An encoder board has to sit squarely and on centre over a code disc on a motor's shaft. z = 0 is the rear face of the motor's bracket; sizes in mm, angles from +x.

- Bracket: round pilot 40 diameter, 1.5 high, true to the shaft. Hole 2.5, 2.5 deep, at radius 26.8, 205°. M3 threads at radius 25, at 30, 150, 240 and 300°.
- Board: 58 diameter, 1.2 thick, with holes for the same four screws and two 2.05 holes at radius 26.8, 205° and 335°.
- Disc: 36 diameter, top at z 5.0, already on the shaft when this piece is fitted.
- The read head hangs 0.9 under the board. It needs 1.1 to 2.1 to the disc and may sit 0.4 off the track.
- A cover's wall surrounds it at 62.2 diameter.
- 12,000 a year.

The board's underside has to be 5.0 + 0.9 plus the head's gap above the bracket. Taking the middle of the gap, 1.6 mm, puts it at 7.5 mm, with 0.5 mm to spare either way.

The holder is a ring with a 40.1 mm bore. It passes over the 36 mm disc and centres on the pilot with 0.1 mm of play. A 2.4 mm peg underneath clocks it, and two 2 mm pegs on top locate the board, so the head stays within its 0.4 mm.

Injection moulding in glass-filled PBT forms ring, posts and pegs together, and the glass keeps the height steady as it warms. Walls are 1.5 mm, or 1.2 mm in the rim round the board, with at least 1° of draft. The screw holes have 0.5°, and the pegs and the bore, 2 mm long at most, are straight. Four posts carry the board at its screws, which run through to the bracket, so the plastic is only squeezed and needs no threads.

The part in CadQuery (millimetres):

```python
"""Encoder holder. A ring that passes over the disc onto the bracket's pilot. One peg clocks it there, and two locate the board. z = 0 is its foot, on the bracket's rear face. BRACKET_END_Z and BOARD_Z count from the motor's mounting face, 71 further forward."""

import math
import cadquery as cq


def polar(r, degrees):
    return r * math.cos(math.radians(degrees)), r * math.sin(math.radians(degrees))


def lean(height, degrees):
    """How far a drafted wall moves over its height."""
    return height * math.tan(math.radians(degrees))


LEAD_IN = 0.5
BRACKET_END_Z = 71
PILOT_D = 40
PEG_HOLE_DEPTH = 2.5
SCREW_HOLE = 3.4
BOARD_D = 58
BOARD_T = 1.2
BOARD_Z = 78.5
BOARD_SCREW_R = 25
BOARD_SCREWS = [polar(BOARD_SCREW_R, a) for a in (30, 150, 240, 300)]
HOLDER_WALL, HOLDER_POST_D, HOLDER_DRAFT, HOLDER_PLAY, NEST_PLAY = 1.5, 7, 1, 0.1, 0.2
BOARD_PEGS = [polar(26.8, a) for a in (205, 335)]
BOARD_PEG_D = 2
PEG_POST_D = 3.6
HOLDER_PEG_AT, HOLDER_PEG_HOLE = BOARD_PEGS[0], 2.5


def turned(*points):
    """A half section of (radius, z) points, revolved about Z."""
    return cq.Workplane("XZ").polyline(points).close().revolve(360, (0, 0, 0), (0, 1, 0))


pilot, nest = (PILOT_D + HOLDER_PLAY) / 2, BOARD_D / 2 + NEST_PLAY
height, outside = BOARD_Z - BRACKET_END_Z, nest + HOLDER_WALL
spread, rim = lean(height, HOLDER_DRAFT), height + BOARD_T - 0.2

ring = turned(
    (pilot, LEAD_IN), (pilot + LEAD_IN, 0), (outside - 1 - spread, 0), (outside - 1, height - HOLDER_WALL), (outside - 0.3, height - HOLDER_WALL + 0.7),
    (outside - 0.25, rim), (nest + 0.05, rim), (nest, height), (outside - 1 - HOLDER_WALL, height), (outside - 1 - HOLDER_WALL - spread, HOLDER_WALL),
    (pilot, HOLDER_WALL),
)
posts = (
    cq.Workplane("XY", origin=(0, 0, HOLDER_WALL))
    .pushPoints(BOARD_SCREWS)
    .circle(HOLDER_POST_D / 2 + 0.3)
    .extrude(height - HOLDER_WALL, taper=HOLDER_DRAFT)
)
peg_posts = (
    cq.Workplane("XY", origin=(0, 0, HOLDER_WALL))
    .pushPoints(BOARD_PEGS)
    .circle(PEG_POST_D / 2)
    .extrude(height - HOLDER_WALL, taper=HOLDER_DRAFT)
)
board_pegs = (
    cq.Workplane("XY", origin=(0, 0, height))
    .pushPoints(BOARD_PEGS)
    .circle(BOARD_PEG_D / 2)
    .extrude(rim - height)
)
holder_peg = (
    cq.Workplane("XY")
    .center(*HOLDER_PEG_AT)
    .circle((HOLDER_PEG_HOLE - HOLDER_PLAY) / 2)
    .extrude(-(PEG_HOLE_DEPTH - 0.5))
)
screw_holes = (
    cq.Workplane("XY")
    .pushPoints(BOARD_SCREWS)
    .circle(SCREW_HOLE / 2)
    .extrude(height, taper=-0.5)
)

holder = ring.union(posts).union(peg_posts).union(board_pegs)
holder = holder.faces(">Z").edges(cq.selectors.RadiusNthSelector(0)).chamfer(0.3)
holder = holder.union(holder_peg).faces("<Z").edges().chamfer(0.3)

result = holder.cut(screw_holes)
```
